- Holds a robot's shoulder drive between two upright plates. Datum: the drive's output face, z = 0, on its axis; z points toward the arm, x fore and aft.
- Drive: 59 mm nose, ending at a shoulder at z = -8. Its body behind that is 74 mm across. Six M3 threads on a 67 mm circle, from 30° in steps of 60°; screws go in from the arm's side.
- The arm turns at z = 0 and above, so nothing may reach that plane.
- Plates: faces at x = ±47. Each has two M4 screws at y = ±17 and two 4 mm dowels at y = ±10, all at z = -9. Screws enter 8 mm, dowels 8 mm.
- Load: 75 N m about the axis. An outstretched arm with 2 kg adds about 30 N m of bending.
- Indoors. 100 a year.

The drive's torque has to reach two thin plates through their faces. Over 94 mm, 75 N m makes 800 N at each plate, or 400 N on each dowel. The outstretched arm's 30 N m tips the seat between the plates: 15 N m at each, over dowels 20 mm apart, makes 750 N on each dowel, square to the first force. Together that is 850 N. It shears a 4 mm steel pin with 68 MPa and presses on the 4 mm that stand out with 53 MPa; both are low. The screws only clamp.

The seat is milled from 7075-T6 plate, 16 mm thick, from z = -17 to -1. That keeps 1 mm from the turning arm and puts the edge holes at mid-thickness. It is a 79 mm disc with two ears, 44 mm wide, that reach the plates; 6 mm fillets join them.

From behind, a 75 mm recess takes the drive's body. In front of it a 7 mm ring with a 59 mm bore centres the nose. The M3 heads sink 3 mm into that ring, flush with its face, and 4 mm of metal stays under them.

The ears leave room for M4 threads 10.5 mm deep and dowel holes 9 mm deep without breaking into the recess. The threads are made in a jig; the dowel holes are reamed together with the plates.

The model, in CadQuery:

```python
"""Shoulder seat."""

import cadquery as cq

CLEAR = {2: 2.4, 2.5: 2.9, 3: 3.4, 4: 4.5, 5: 5.5, 6: 6.6, 8: 9}  # ISO 273, medium
COUNTERBORE = {2: 4.4, 2.5: 5, 3: 6, 4: 7.5, 5: 9, 6: 11}
LEAD_IN = 0.4  # chamfer on bores, spigots and shaft ends
DOWEL, DOWEL_OUT = (4, 12), 4  # ISO 2338 m6; DOWEL_OUT: how far they stand out
ARM_D, ARM_NOSE, ARM_MOUNT = 74, 59, 8
ARM_MOUNT_CIRCLE, ARM_MOUNT_SCREW, ARM_MOUNT_COUNT = 67, 3, 6
RING_GRIP = 4  # metal under the heads of a unit's mounting screws
ARM_RING = 39
FRAME_DEEP = 47
SEAT_THICK = 16
SEAT_HALF = 22
SEAT_SCREWS = 17
SEAT_DOWELS = 10
SEAT_TAP = 10.5

DOWEL_IN = DOWEL[1] - DOWEL_OUT + 1  # the depth of their holes in the ends of the seat's ears
SEAT_MIDDLE = -1 - SEAT_THICK / 2

bottom = cq.Workplane("XY", origin=(0, 0, -1 - SEAT_THICK))
top = cq.Workplane("XY", origin=(0, 0, -1))

# A round plate with an ear on either side
part = (
    bottom.circle(ARM_RING + 0.5).extrude(SEAT_THICK)
    .union(bottom.rect(2 * FRAME_DEEP, 2 * SEAT_HALF).extrude(SEAT_THICK))
    .edges("|Z").filter(lambda e: 1 < abs(e.Center().x) < ARM_RING).fillet(6)
)

# The recess and bore that hold the arm by its nose
part = (
    part
    .cut(bottom.circle((ARM_D + 1) / 2).extrude(1 + SEAT_THICK - ARM_MOUNT))
    .cut(top.circle(ARM_NOSE / 2).extrude(-SEAT_THICK))
    .edges(cq.selectors.BoxSelector(
        (-ARM_NOSE / 2 - 1, -ARM_NOSE / 2 - 1, -ARM_MOUNT - 0.1),
        (ARM_NOSE / 2 + 1, ARM_NOSE / 2 + 1, -ARM_MOUNT + 0.1),
        boundingbox=True,
    ))
    .chamfer(LEAD_IN)
)

# Screw holes: they straddle the X axis, with room for the heads from above
screws = (
    top.polarArray(ARM_MOUNT_CIRCLE / 2, 180 / ARM_MOUNT_COUNT, 360, ARM_MOUNT_COUNT)
    .circle(CLEAR[ARM_MOUNT_SCREW] / 2).extrude(-SEAT_THICK)
)
heads = (
    top.polarArray(ARM_MOUNT_CIRCLE / 2, 180 / ARM_MOUNT_COUNT, 360, ARM_MOUNT_COUNT)
    .circle(COUNTERBORE[ARM_MOUNT_SCREW] / 2).extrude(-(ARM_MOUNT - RING_GRIP - 1))
)
part = part.cut(screws).cut(heads)

for s in (1, -1):
    end = cq.Workplane("YZ", origin=(s * FRAME_DEEP, 0, SEAT_MIDDLE))
    part = part.cut(
        end.pushPoints([(SEAT_SCREWS, 0), (-SEAT_SCREWS, 0)]).circle(4 / 2).extrude(-s * SEAT_TAP)
    )
    part = part.cut(
        end.pushPoints([(SEAT_DOWELS, 0), (-SEAT_DOWELS, 0)]).circle(DOWEL[0] / 2).extrude(-s * DOWEL_IN)
    )  # they carry the arm's moment

result = part
```
